The rear end of a variable capacitor's shaft needs a bearing support (300 a year). The rotor weighs about 0.3 kg, half of it carried here, and it is live at 316 V peak over an earthed floor.

From the shaft's axis:
- The floor is 38.9 mm below. M3 screws come up through it at 14 mm left and right, 5 mm behind your front face.
- A supplied plastic bush, 10 mm outside and 10 mm long overall with a 15 mm flange 1 mm thick, is pressed in from the front.
- Two earthed M4 rods arrive from the front, 20 mm left and right and 32.4 mm below. They reach 5 mm past your front face and must be located sideways but free to slide as they warm.

Their nuts end 6.3 mm in front of your face, and there are 15 mm free behind, but for an M5 mounting nut on the floor. It is 8.7 mm across and 2 mm high, sits 16.7 mm to the right seen from the front, and starts 11.6 mm behind your face; its bolt may stand 6 mm above the floor. Air up to 65 C.

The support joins a live shaft to an earthed floor, so it is solid insulator: polyetherimide, which stays stiff and keeps its size in warm air. For 300 a year I mill it from plate; a mould would not pay.

It is 10 mm thick, so the bush's 9 mm body is held over its full length and an M3 thread has 3.5 mm of wall on each side. The foot is 50 mm wide to take in both rods, and has two M3 threads, 7.5 mm deep. Above it the sides slope in to a rounded head, with at least 6 mm of wall round the 10 mm bush hole.

The rods run in plain 4.1 mm holes, which steady the stack's free end and let it grow. From bush hole to rod hole there are 31 mm of plastic, ample for 316 V.

The model, in CadQuery:

```python
"""Rear frame. Shaft and tie rods slide in it as they warm."""

import math
import cadquery as cq

SHEET = 2
PITCH = {2: 0.4, 3: 0.5, 4: 0.7, 8: 1.25, 10: 1, 12: 1}
LOAD_AT = (82, 30)
FRAME_T = 10
SPUR_M = 1
SPUR_TEETH = 28
WHEEL_TEETH = 52
SPUR_ANGLE = 15.75
MESH_PLAY = 0.2
CENTRES = SPUR_M * (SPUR_TEETH + WHEEL_TEETH) / 2 + MESH_PLAY
ROTOR_AT = (LOAD_AT[0] - CENTRES * math.cos(math.radians(SPUR_ANGLE)), LOAD_AT[1] + CENTRES * math.sin(math.radians(SPUR_ANGLE)))
ROTOR_H = ROTOR_AT[1] - SHEET  # axis over the floor
BLADE_R = 25
BUS_H = 13
TIE_ROD_HOLE = 4.1
TIE_RODS = [(s * 20, BUS_H / 2 - ROTOR_H) for s in (-1, 1)]
FEET = (-14, 0, 14)
ROTOR_BUSH = 10


def tapped(body, plane, places, d, depth):
    return (
        body.copyWorkplane(plane)
        .pushPoints(places)
        .cboreHole(d - PITCH[d], d, depth, depth + 3 * PITCH[d])
    )


def rounded(corners, thickness):
    """A plate from corners (x, y, radius)."""
    plate = cq.Workplane("XY").polyline([c[:2] for c in corners]).close().extrude(thickness)
    for x, y, radius in corners:
        if radius:
            corner = cq.selectors.NearestToPointSelector((x, y, thickness / 2))
            plate = plate.edges("|Z").edges(corner).fillet(radius)
    return plate


half = [(BLADE_R, -ROTOR_H, 1), (BLADE_R, BUS_H - ROTOR_H, 5), (8, 11, 8)]
frame = rounded(half + [(-x, y, r) for x, y, r in reversed(half)], FRAME_T)
frame = (
    frame.copyWorkplane(cq.Workplane("XY", origin=(0, 0, FRAME_T)))
    .pushPoints([(0, 0)])
    .hole(ROTOR_BUSH)
    .pushPoints(TIE_RODS)
    .hole(TIE_ROD_HOLE)
)
underside = cq.Workplane("XZ", origin=(0, -ROTOR_H, FRAME_T / 2))
frame = tapped(frame, underside, [(x, 0) for x in FEET[::2]], 3, 7.5)

result = frame
```
